Background: a mower deck weighing 45 kg with its engine hangs from four swinging arms. This part links the deck to one arm.

The deck's top is flat 3 mm steel sheet, and the joint's axis lies 38 mm above it, across the machine. The joint turns on a steel bush with an 11.9 mm neck; between the bush's collar and the washer there are 5.6 mm for this part. The arm swings close beside it, on the collar's side.

Loads at the joint:
- 800 N along the machine, from a knock;
- 160 N sideways, on a 45 degree cross slope, if one side's two joints take it all.

Wet grass lies on the deck. 1,600 a year.

The bush leaves 5.6 mm, so a 5 mm plate fits with running play. It stands upright along the machine, in line with the larger load, and is laser-cut from S235 for welding to the deck.

The eye is bored 12.3 mm for the 11.9 mm neck and has a 12 mm outer radius, which leaves nearly 6 mm of metal all round. From there the sides spread to a foot of 44 mm. The knock puts 800 × 38 = 30 N m on that foot, or 19 MPa over 5 × 44²/6 mm³. Sideways the plate is at its weakest: 160 × 38 = 6 N m over 44 × 5²/6 mm³ gives 33 MPa, still low. The long foot also spreads the load over more of the thin deck.

The eye is masked when the deck is painted, because a coat there would eat up the play. That leaves bare steel under wet grass, and rust would eat up the play too, so the eye and the faces round it are greased when the joint is put together, and again at each service.

The part in CadQuery (millimetres):

```python
"""Deck lug in side view: the origin is the eye's centre and y is up, so the deck's top lies at y = -38."""

import cadquery as cq

LEVER_T = 5
ARM_R = 12
ARM_DROP = 80
PIVOT_Z = 330
PIN_HOLE = 12.3
DECK_TOP = 212
DECK_LUG_FOOT = 44

foot = DECK_TOP - (PIVOT_Z - ARM_DROP)
lug = (
    cq.Workplane("XY")
    .circle(PIN_HOLE / 2)
    .moveTo(-DECK_LUG_FOOT / 2, foot)
    .lineTo(DECK_LUG_FOOT / 2, foot)
    .lineTo(ARM_R, 0)
    .threePointArc((0, ARM_R), (-ARM_R, 0))
    .close()
    .extrude(LEVER_T)
)

result = lug
```
